This plate closes a soldering robot's base from below and carries about 3 kg of electrics. Origin: the machine's middle (x) and nose (y), in mm.

It lies in rebates 1.9 deep under the side rails, within x ±277 and y 47 to 558. The rails have M4 threads at x ±270, y 62, 222, 382, 542. Fully equipped, it must pass the 50 mm foot pads at x ±285, y 90 and 515.

M4 fixings:
- supply, threaded underneath: 50 x 150 about (-195, 255)
- six drivers: x -40 to 220, pitch 52; y 259, 371
- duct: x -100, 60, 220; y 228
- terminal rail: x -112, 22; y 150
- lacing bar: x -66, 230; y 247
- air valve: x -220; y 470, 510

Control board, M3: 160 x 90 about (145, 150), and x 145; y 117, 183. Five cable mounts, M3: (248, 130), (250, 312), (-152, 56), (-10, 54), (-105, 485). All but the supply unscrew from above. A rear fan draws air in at the front. Earth it. 300 yearly.

Most of the base's electrics stand on this plate, so it is mostly a pattern of holes, and laser cutting makes them all in one go. Galvanised sheet needs no paint, which leaves bare zinc for the earth stud.

The sheet is 1.9 mm thick and lies flush in the rebates, with 0.3 mm of play at its edges. An M4 thread in it would have only 1.9 / 0.7 = 2.7 turns. Clinch nuts pressed in from below give four, and the units can be changed from above. There are 21 of M4, and five of M3 for cable mounts. The supply has its own threads, so it gets plain 4.5 mm holes.

Round notches of 52 mm diameter let the equipped floor pass the foot pads with 1 mm to spare. Air enters by 25 slots of 30 x 4 mm near the front edge and crosses the electrics on its way to the fan.

The model, in CadQuery:

```python
"""Floor."""

import cadquery as cq

PANEL = 1.9
CLEARANCE = {2: 2.4, 3: 3.4, 4: 4.5, 5: 5.5, 6: 6.6, 8: 9}
STANDOFF_D = 4.2
CLINCHES = {3: (4.2, 6.3, 1.5), 4: (5.4, 7.9, 2)}
BASE_HALF, BASE_END = 335, 558
CHEEK_D = 47
SIDE_FLANGE = 72
FLOOR_LAP = 14
FOOT_X = 285
FOOT_Y = (90, 515)
FOOT_D = 50
GAP = 0.3  # play at each edge
SUPPLY_AT, SUPPLY_HOLES = (-195, 255), (50, 150)
DRIVER_X, DRIVER_Y, DRIVER_PITCH, DRIVER_COUNT, DRIVER_HOLES = -40, 315, 52, 6, 112
MOTION_BOARD = (170, 100)
MOTION_BOARD_AT = (145, 150)
BOARD_MARGIN = 5
BOARD_PROPS = 66
DUCT_AT = (60, 228)
LACING_AT = (82, 247)
LACING_L = 274
LACING_FOOT = 18
DIN_AT = (-45, 150)
DIN_L = 150
VALVE_AT = (-220, 490)
EARTH_AT = (240, 470)
FLOOR_VENT, FLOOR_VENT_COUNT, FLOOR_VENT_PITCH, FLOOR_VENT_Y = (30, 4), 25, 12, 76
FLOOR_TIES = [(248, 130, 90), (250, 312, 90), (-152, 56, 0), (-10, 54, 0), (-105, 485, 0)]  # x, y, turn


def grid(us, vs):
    return [(u, v) for u in us for v in vs]


def pair(half, middle=0):
    return (middle - half, middle + half)


def corners(width, height, middle=(0, 0)):
    return grid(pair(width / 2, middle[0]), pair(height / 2, middle[1]))


def row(count, pitch, middle=0):
    return [middle + (k - (count - 1) / 2) * pitch for k in range(count)]


def within(frames, places):
    return [(x + u, y + v) for x, y in frames for u, v in places]


def board_holes(size):
    return corners(size[0] - 2 * BOARD_MARGIN, size[1] - 2 * BOARD_MARGIN)


FLOOR_SCREWS = grid(pair(BASE_HALF - SIDE_FLANGE + FLOOR_LAP / 2), row(4, 160, 302))
FEET = grid(pair(FOOT_X), FOOT_Y)
FLOOR_MOUNTS = [(x, y) for x, y, turn in FLOOR_TIES]
SUPPLY_SCREWS = corners(*SUPPLY_HOLES, SUPPLY_AT)
DRIVERS = [(DRIVER_X + k * DRIVER_PITCH, DRIVER_Y) for k in range(DRIVER_COUNT)]
DRIVER_SCREWS = within(DRIVERS, grid([0], pair(DRIVER_HOLES / 2)))
MOTION_HOLES = board_holes(MOTION_BOARD) + grid([0], pair(BOARD_PROPS / 2))
MOTION_STANDOFFS = within([MOTION_BOARD_AT], MOTION_HOLES)
DUCT_HOLES, DIN_HOLES, VALVE_HOLES = grid(row(3, 160), [0]), grid(pair(DIN_L / 2 - 8), [0]), grid([0], pair(20))
LACING_SCREWS = grid(pair(LACING_L / 2 + LACING_FOOT - 7), [0])
FLOOR_FITTING_SCREWS = [*within([DUCT_AT], DUCT_HOLES), *within([DIN_AT], DIN_HOLES), *within([VALVE_AT], VALVE_HOLES),
                        *within([LACING_AT], LACING_SCREWS)]
SHEET_NUTS = {3: FLOOR_MOUNTS, 4: DRIVER_SCREWS + FLOOR_FITTING_SCREWS}  # the places of its clinch nuts by thread

part = (
    cq.Workplane("XY")
    .moveTo(0, (CHEEK_D + BASE_END) / 2)
    .rect(2 * (BASE_HALF - SIDE_FLANGE + FLOOR_LAP - GAP), BASE_END - CHEEK_D - 2 * GAP)
    .extrude(PANEL)
    .edges("|Z")
    .fillet(2)
    # air inlet
    .pushPoints(grid(row(FLOOR_VENT_COUNT, FLOOR_VENT_PITCH), [FLOOR_VENT_Y]))
    .slot2D(*FLOOR_VENT, angle=90)
    .cutBlind(PANEL)
    # it drops out past the feet
    .pushPoints(FEET)
    .circle((FOOT_D + 2) / 2)
    .cutBlind(PANEL)
    .pushPoints([EARTH_AT])
    .circle(4 / 2)
    .cutBlind(PANEL)
    .pushPoints(MOTION_STANDOFFS)
    .circle(STANDOFF_D / 2)
    .cutBlind(PANEL)
    .pushPoints(FLOOR_SCREWS + SUPPLY_SCREWS)
    .circle(CLEARANCE[4] / 2)
    .cutBlind(PANEL)
)
for thread, places in SHEET_NUTS.items():
    part = part.pushPoints(places).circle(CLINCHES[thread][0] / 2).cutBlind(PANEL)

result = part
```
